Inside a robot's wrist, a bevel wheel sits on a 10 mm shaft beside a ball bearing. This part sets how far the wheel stands from its mate. Lengths run along the shaft from the point where the bevel gears' axes cross.

- Bevel wheel: hub ends at 22 mm, 22 mm across. Module 1, 40 teeth on 20, pressure angle 20 degrees.
- Bearing: 10 x 22 x 6 mm, near face at 33 mm. Its inner ring is about 13.9 mm across, and the outer ring stands still.
- Round the part lies a fixed spring washer with a 17 mm bore.
- Thrust from the wheel toward the bearing: 140 N at peak.
- After assembly the gears must have 0.05 mm of play, whatever the castings' tolerances.
- One in each wrist, so 400 a year.

A plain ring does this, if its length can be adjusted. It starts at 11.5 mm, 0.5 mm more than the nominal gap from 22 to 33 mm, and is faced to suit each wrist. Taking 0.1 mm off lets the wheel move away from its mate and adds 2 × tan 20° × sin 63.4° × 0.1 = 0.065 mm of play. So 0.05 mm can be reached on an ordinary lathe, but only from a ring that starts too long. A ring of 11 mm would have nothing to spare: where the bearing sits 0.2 mm too far out, it would leave 0.13 mm of extra play, which no facing takes away. At 11.5 mm there is still 0.3 mm to face off in that wrist. The edges of the faced end are broken again after facing.

The outside is 13.5 mm. It bears on the bearing's inner ring only, and clears the standing spring washer by 1.75 mm. The bore is 10.1 mm, so the ring slides over the ground shaft and its faces alone locate it.

C45 is ample: 140 N on 63 mm² is about 2 MPa. Steel is chosen because the length must not creep once it is set. The edges are broken by 0.2 mm, so that no burr holds the faces apart.

The part in build123d (millimetres):

```python
"""Mesh spacer. z runs along the shaft toward the bearing, from the end of the wheel's hub, 22 mm from where the gears' axes cross."""

import math
from typing import NamedTuple
from build123d import *

class Arcs(list):
    """An outline wrapped counter-clockwise round circles (x, y, r); a negative r is a hollow. Other outlines are corners (x, y, r)."""


class Turned(NamedTuple):
    """A turned piece: outside and inside as (diameter, z) with z rising, and the chamfer of its edges."""
    outside: list
    inside: list = []
    edge: float = 0.5


def polar(r, angle, about=(0, 0)):
    return about[0] + r * math.cos(math.radians(angle)), about[1] + r * math.sin(math.radians(angle))


PINION_BEARING_XS = (33, 45)
BEVEL_WHEEL_HUB = [(22, 13), (22, 22)]
MESH_SPARE = 0.5  # beyond the nominal gap; the ring is faced to suit each wrist, and the edges of that end are then broken again
MESH_SPACER = Turned([(13.5, 0), (13.5, PINION_BEARING_XS[0] - BEVEL_WHEEL_HUB[-1][1] + MESH_SPARE)], [(10.1, 0), (10.1, PINION_BEARING_XS[0] - BEVEL_WHEEL_HUB[-1][1] + MESH_SPARE)], 0.2)


def arcs(shape, inset=0, least=0):
    """The turns of an outline that is moved inward by inset, each as (start, middle, end, signed radius)."""
    if not isinstance(shape, Arcs) and sum(a[0] * b[1] - b[0] * a[1] for a, b in zip(shape, [*shape[1:], shape[0]])) < 0:
        shape = shape[::-1]
    outward = []
    for (x0, y0, r0), (x1, y1, r1) in zip(shape, [*shape[1:], shape[0]]):
        lean = (r0 - r1) / math.hypot(x1 - x0, y1 - y0) if isinstance(shape, Arcs) else 0
        outward.append(math.degrees(math.atan2(y1 - y0, x1 - x0) - math.acos(lean if abs(lean) < 1 - 1e-9 else round(lean))))
    turns = []
    for (x, y, r), before, after in zip(shape, [outward[-1], *outward], outward):
        if isinstance(shape, Arcs):
            centre, radius, sweep = (x, y), r - inset, (after - before) % math.copysign(360, r)
        else:
            sweep = (after - before + 180) % 360 - 180
            way = math.copysign(1, sweep)
            radius = way * max(r - way * inset, least) if r else 0
            centre = polar(-(inset + radius) / math.cos(math.radians(sweep / 2)), before + sweep / 2, (x, y))
        turns.append((*(polar(radius, before + sweep * part, centre) for part in (0, 0.5, 1)), radius))
    return turns


def outline(shape, plane=Plane.XY, inset=0):
    """The sketch of an outline on a plane."""
    turns, edges = arcs(shape, inset, 0.5), []
    for (start, middle, end, radius), following in zip(turns, [*turns[1:], turns[0]]):
        if radius:
            edges.append(Edge.make_three_point_arc(start, middle, end))
        if math.dist(end, following[0]) > 1e-5:
            edges.append(Edge.make_line(end, following[0]))
    return plane.location * Face(Wire(edges))


def spun(profile, r=0):
    """The solid of a closed profile (diameter, z) turned about z, with its corners rounded."""
    with BuildPart() as part:
        revolve(outline([(d / 2, z, r if d else 0) for d, z in profile], Plane.XZ), Axis.Z)
    return part.part


def spin(profile, plane=Plane.XY, mode=Mode.ADD, r=0):
    add(plane.location * spun(profile, r), mode=mode)


def profile(piece):
    """The closed section (diameter, z) of a turned piece, with its square outer corners chamfered."""
    inside = piece.inside or [(0, piece.outside[0][1]), (0, piece.outside[-1][1])]
    corners = [Vector(d / 2, z) for d, z in [*piece.outside, *inside[::-1]]]
    points = []
    for before, corner, after in zip([corners[-1], *corners], corners, [*corners[1:], corners[0]]):
        back, on = before - corner, after - corner
        if corner.X and on.normalized().cross(back.normalized()).Z > 0.99 and min(back.length, on.length) > 2.2 * piece.edge:
            points += [corner + back.normalized() * piece.edge, corner + on.normalized() * piece.edge]
        else:
            points.append(corner)
    return [(round(2 * point.X, 3), round(point.Y, 3)) for point in points]


def turn(piece):
    spin(profile(piece))


with BuildPart() as part:
    turn(MESH_SPACER)

result = part.part
```
